- One of two upright cheeks that flank the radio receiver on the nose of a racing quadcopter and hold its aerial wires.
- Datum: top face of the plate below, and the craft's centre along its length, nose negative.
- That plate is 1.5 mm thick. Its slots for this cheek are centred at -55 and -39, each 1.7 mm wide and 6.7 mm long with round ends. The camera bay lies beneath, so nothing may stick out below.
- The receiver is 20.6 mm wide and 29 mm long, centred at -47.5; its top is 10.4 mm up. The cheeks' mid-planes are 23.5 mm apart.
- An aerial wire, 0.8 mm thick, lies along the top edge under a folded tape 11 mm long, and must be neither screened nor sharply bent.
- A recording camera may rest on the receiver.
- Knocks in crashes; no steady load.
- 2,000 a year.

An aerial lies on this piece, so it must not conduct: phenolic laminate, routed, 1.5 mm thick. That fills the slots with 0.2 mm of play and leaves 0.7 mm between each cheek and the receiver.

The top edge is shaped for the wire. From a 3 mm toe at the front it climbs at 23 degrees, then runs on at a gentle 8 degrees for 13 mm, long enough for the tape. The corners are rounded to 1.5 mm, so the wire bends softly. The crest is 10.7 mm high, 0.3 mm above the receiver's top. The 0.8 mm wire on it reaches 1.1 mm above the receiver, and the tape about 1.5 mm, so a wide recording camera needs a firm pad 2 mm thick on the receiver to keep it off the wires.

Two tabs, 5 mm long and 1.5 mm deep, end flush under the plate and are glued. There is no room below for a nut, and the only loads are knocks. Reliefs of 0.6 mm radius at the tabs' roots let the cheek sit down fully.

A triangular window with 0.6 mm corners and a 2.2 mm hole pierce the side.

The part in CadQuery (millimetres):

```python
"""Cradle cheek. Drawn flat: x runs toward the tail, y upward from the nose plate."""

from math import radians, tan
import cadquery as cq

SIDES = (1, -1)
PLATE_T = 1.5
TAB_L = 5
RELIEF_R = 0.6  # the router's reliefs beside the tabs
CHEEK_FRONT = -63.5
CHEEK_REAR = -32
CHEEK_TOE, CHEEK_SLOPE, CHEEK_KNEE = 3, 23, -49.5
CHEEK_BACK, CHEEK_CREST, CHEEK_HEEL = 8, -36.5, 9
CHEEK_TABS = (-55, -39)
CHEEK_WINDOW = ((-59, 2), (-46.5, 2), (-46.5, 7.2))
CHEEK_HOLE_AT, CHEEK_HOLE = (-38, 5.2), 2.2


def holes(points, d):
    return cq.Workplane("XY").pushPoints(points).circle(d / 2).extrude(PLATE_T)


def tabs(ys, edge, way, length=TAB_L):
    """Tabs on an edge of an upright plate, and the router's reliefs at their roots."""
    tab = (
        cq.Workplane("XY")
        .pushPoints([(y, edge + way * PLATE_T / 2) for y in ys])
        .rect(length, PLATE_T)
        .extrude(PLATE_T)
    )
    return tab, holes([(y + s * (length / 2 + RELIEF_R), edge) for y in ys for s in SIDES], 2 * RELIEF_R)


def cheek_top(y):
    """Height of a cheek from its knee to its crest."""
    return CHEEK_TOE + (CHEEK_KNEE - CHEEK_FRONT) * tan(radians(CHEEK_SLOPE)) + (y - CHEEK_KNEE) * tan(radians(CHEEK_BACK))


window = cq.Workplane("XY").polyline(CHEEK_WINDOW).close().extrude(PLATE_T).edges("|Z").fillet(RELIEF_R)
tab, reliefs = tabs(CHEEK_TABS, 0, -1)
cheek = (
    cq.Workplane("XY")
    .polyline([
        (CHEEK_FRONT, 0), (CHEEK_REAR, 0), (CHEEK_REAR, CHEEK_HEEL), (CHEEK_CREST, cheek_top(CHEEK_CREST)),
        (CHEEK_KNEE, cheek_top(CHEEK_KNEE)), (CHEEK_FRONT, CHEEK_TOE),
    ])
    .close()
    .extrude(PLATE_T)
    .edges("|Z")
    .filter(lambda e: e.Center().y > CHEEK_TOE / 2)
    .fillet(1.5)
    .cut(reliefs)
    .cut(window)
    .cut(holes([CHEEK_HOLE_AT], CHEEK_HOLE))
    .union(tab)
)

result = cheek
```
